A small delivery robot carries its two sprung wheel arms on one cross shaft. Two bought clamp blocks hold that shaft under the chassis. This part joins one block to the chassis.

- Above: a 20 mm square steel tube with 1.5 mm wall and 3 mm corner radii, running fore and aft.
- Below: the block's foot, 16 mm across the tube and 48 mm along it, with two 5.5 mm holes 38 mm apart along the tube. The foot is 8 mm thick.
- The tube's underside and the block's top face are 8 mm apart.
- The shaft's centre lies 27 mm below the block's top face.
- Load at the shaft: 200 N fore or aft together with 200 N downwards.
- The block must come off for service, from below.
- Mop water reaches this place.
- 400 a year.

The tube's wall is only 1.5 mm, too thin for a thread that is used again at service. So the part is a solid pad that brings its own threads: 8 mm S235, laser-cut, filling the gap exactly. It is welded to the tube, and the two M5 threads are cut afterwards, so weld heat can't distort them. By then the tube closes both holes at the top, so a bottoming tap finishes them: its lead of two 0.8 mm pitches leaves 6.4 mm of full thread. An M5 × 14 screw through the 8 mm foot enters 6 mm; a longer one would jam before it clamps the block.

The fore-and-aft load gives 200 × 27 = 5.4 N·m, or 142 N on one screw over the 38 mm pitch. With half the downward load that makes 242 N, little for M5 in steel.

The pad is 20 mm wide, like the tube. The tube's rounded corners leave a groove along both sides for the weld. At 56 mm long it reaches 4 mm past each end of the foot and leaves 9 mm from each thread's centre to the end. Corners are rounded to 4 mm. Paint follows, against mop water.

CAD program (build123d, mm):

```python
"""Pivot pad."""

import math
from build123d import *

THICK = 8
SUPPORT_SCREWS = 38
PIVOT_PAD = (20, 56)


def sin(angle):
    return math.sin(math.radians(angle))


def cos(angle):
    return math.cos(math.radians(angle))


def circle_of(diameter, count, first=0):
    return [(diameter / 2 * cos(first + 360 * k / count), diameter / 2 * sin(first + 360 * k / count)) for k in range(count)]


def pierce(points, diameter, depth, plane=Plane.XY):
    """Holes from a plane along its normal; a negative depth goes against it."""
    with BuildSketch() as holes:
        with Locations(*points):
            Circle(diameter / 2)
    extrude(plane * holes.sketch, amount=depth, dir=plane.z_dir, mode=Mode.SUBTRACT)


SUPPORT_HOLES = circle_of(SUPPORT_SCREWS, 2, 90)

with BuildPart() as pad:
    with BuildSketch():
        RectangleRounded(*PIVOT_PAD, 4)
    extrude(amount=THICK)
    pierce(SUPPORT_HOLES, 5, THICK)

result = pad.part
```
